Enclose the head of an electric trailer jack. Positions are from the spindle's axis and the cover's lower edge.

- The gearbox reaches 110 mm forward, 46 mm back and 113 mm up, rising to 120 mm within 60 mm of the axis. A 30 mm guard tube round the spindle ends at 165 mm.
- A crank's socket must reach the spindle from above, through a 38 mm opening that a cap closes.
- Below, the cover laps over a tray 120 x 168 mm. The tray has screw ears on both sides: 65 mm forward at 26 mm up, and 29 mm back at 11 mm up.
- Two toggle switches with M12 bushes, whose levers reach 29 mm from their panel, must face the user and be safe from knocks.
- One lamp with an M20 barrel on each side, shining down.
- Nothing may reach more than 140 mm forward.
- Sun, rain, frost. 30,000 a year.

Sunlight and volume settle the material: ASA, injection moulded, with an even 2.5 mm wall and 0.75 degrees of draft. The shell is 126 mm wide, 174 mm deep and 173 mm high, and its front stops 123 mm ahead of the spindle.

The top front edge is a 75 mm radius, and a 64 mm wide recess is cut into it. At the levers' height the recess is about 45 mm deep, so the 29 mm levers stay inside the outline, with a wall on either side. The panel leans back 4 degrees so that it releases from the mould. It has two 12.4 mm holes, 27 mm apart.

The crank opening has a rim 4 mm high, which keeps water on the roof from running in. Each side has a 20.4 mm lamp hole and two 4 mm screw holes; these need slides in the mould, and so do the switch holes, with a slide that pulls forward. The lower edge hangs over the tray, so rain drips off outside.

The part in CadQuery (millimetres):

```python
"""Cover."""

from math import cos, radians, sin, tan
import cadquery as cq

WALL, DRAFT = 2.5, 0.75
COVER_W = 126
COVER_FRONT = -123
COVER_BACK = 51
COVER_H = 173
BROW_R = 75
EDGE_R = 12
RECESS_W, RECESS_FLOOR, RECESS_Y, RECESS_LEAN, RECESS_R, LIP_R = 64, 117, -63, 4, 5, 7
SWITCH_X = 13.5
SWITCH_UP = 25
SWITCH_HOLE = 12.4
LAMP_Y = -9
LAMP_UP = 99
LAMP_THREAD = 20
COVER_SCREWS = [(-65, 26), (29, 11)]  # y, height above the cover's edge. Screws and lamp repeat on the far side
CRANK_HOLE, UPSTAND = 38, 4


def rod(d, start, end, draft=0):
    """A round feature along z, d across at start, that narrows toward end by its draft."""
    length = end - start
    return cq.Workplane(
        obj=cq.Solid.makeCone(d / 2, d / 2 - length * tan(radians(draft)), length, cq.Vector(0, 0, start))
    )


def recess_form(inset):
    """The recess as a solid, drawn from its wide top down to its floor."""
    depth = 2 * BROW_R
    flare = depth * tan(radians(RECESS_LEAN))
    back = RECESS_Y + inset * (1 - sin(radians(RECESS_LEAN)))
    top = cq.Plane((0, back - depth / 2, RECESS_FLOOR - inset + depth), (1, 0, 0), (0, 0, -1))
    return (
        cq.Workplane(top)
        .rect(RECESS_W + 2 * inset + 2 * flare, depth + 2 * flare)
        .extrude(depth, taper=RECESS_LEAN)
        .faces(">Y")
        .edges("not >Z")
        .fillet(RECESS_R + inset)
    )


def cover_form(inset):
    """The cover as a solid, inset from its outer face."""
    form = (
        cq.Workplane("XY", origin=(0, (COVER_FRONT + COVER_BACK) / 2, 0))
        .rect(COVER_W - 2 * inset, COVER_BACK - COVER_FRONT - 2 * inset)
        .extrude(COVER_H - inset, taper=DRAFT)
        .edges(">Z")
        .edges("<Y")
        .fillet(BROW_R - inset)
        .edges()
        .filter(lambda e: e.Center().z > 1 and (abs(e.Center().x) > EDGE_R or e.Center().y > 0))
        .fillet(EDGE_R - inset)
        .cut(recess_form(inset))
    )
    # the recess opens through the brow, the only face with a hole in it
    brow = form.faces().filter(lambda f: len(f.innerWires()) > 0).val()
    return form.newObject(brow.innerWires()[0].Edges()).fillet(LIP_R - inset)


cover = (
    cover_form(0)
    .cut(cover_form(WALL))
    .union(rod(CRANK_HOLE + 2 * WALL, COVER_H, COVER_H + UPSTAND, draft=3))  # keeps rain out of the crank hole
    .cut(rod(CRANK_HOLE, COVER_H - WALL, COVER_H + UPSTAND, draft=-1))
)

# The middle of the recess wall, at the height of the switches
lean = radians(RECESS_LEAN)
switch_y = RECESS_Y + SWITCH_UP * sin(lean) + WALL / 2 * cos(lean)
switch_z = RECESS_FLOOR + SWITCH_UP * cos(lean) - WALL / 2 * sin(lean)
switch_holes = (
    cq.Workplane("XZ", origin=(0, switch_y, switch_z))
    .pushPoints([(SWITCH_X, 0), (-SWITCH_X, 0)])
    .circle(SWITCH_HOLE / 2)
    .extrude(WALL, both=True)
)

lamp_holes = (
    cq.Workplane("YZ")
    .center(LAMP_Y, LAMP_UP)
    .circle((LAMP_THREAD + 0.4) / 2)
    .extrude(COVER_W, both=True)
)
screw_holes = cq.Workplane("YZ").pushPoints(COVER_SCREWS).circle(4 / 2).extrude(COVER_W, both=True)

result = cover.cut(switch_holes).cut(lamp_holes).cut(screw_holes)
```
